Round tablets of 25 mm are pressed inside a replaceable die that must suit the ISO 18084 type D pockets of a rotary press: 38.1 mm across and 23.82 mm deep, with a ledge round a 28 mm hole at the bottom. With heights taken down from the table's face, where the die must end flush, an M12 lock screw comes in radially at 11.91 mm, its point 10.8 mm across with a 0.6 mm chamfer; punch tips of 24.92 mm from above and 24.95 mm from below press with up to 80 kN on a tablet lying between about 1 and 20 mm. Ejection drags the die upward with about 2 kN, abrasive powder slides through it two shifts a day, and 35 per press at 60 presses make 2,100 a year.

Powder wears the bore and pressure tries to burst it, so the die is D2 tool steel: turned from bar, hardened, then ground in the bore, outside and on both faces. The 25 mm bore leaves the punch tips 0.08 and 0.05 mm of play.

The lock groove is 34 mm across at its floor and has sloping flanks. The screw's point bears on the floor and on the lower flank, which pushes the die down on its ledge against the ejection drag.

The groove lies right behind the tablet and leaves a 4.5 mm wall. 80 kN on 491 mm² is 163 MPa. If the powder pushed sideways just as hard, with no help from the pocket, the hoop stress there would be 163 × (17² + 12.5²) / (17² − 12.5²) = 547 MPa, which hardened D2 carries.

A 0.2 mm lead-in at the top of the bore guides the upper punch. The outside is chamfered only at the bottom, for fitting; a chamfer at the top would leave a trench for powder.

The model, in CadQuery:

```python
"""Die. The lock screw's point bears on the floor and the lower flank of its groove.

z = 0 is the underside, on the pocket's ledge; z runs up to the table's face at 23.82.
"""

import cadquery as cq

DIE_D = 38.1
DIE_H = 23.82
DIE_GROOVE_D = 34
TABLET_D = 25

r, groove, middle = DIE_D / 2, DIE_GROOVE_D / 2, DIE_H / 2
die = (
    cq.Workplane("XZ")
    .polyline([
        (TABLET_D / 2, 0),
        (r - 1, 0),
        (r, 1),
        (r, middle - 7.5),
        (groove, middle - 5.4),
        (groove, middle + 5.5),
        (r, middle + 7.5),
        (r, DIE_H),
        (TABLET_D / 2 + 0.2, DIE_H),
        (TABLET_D / 2, DIE_H - 0.4),
    ])
    .close()
    .revolve(360, (0, 0, 0), (0, 1, 0))
)

result = die
```
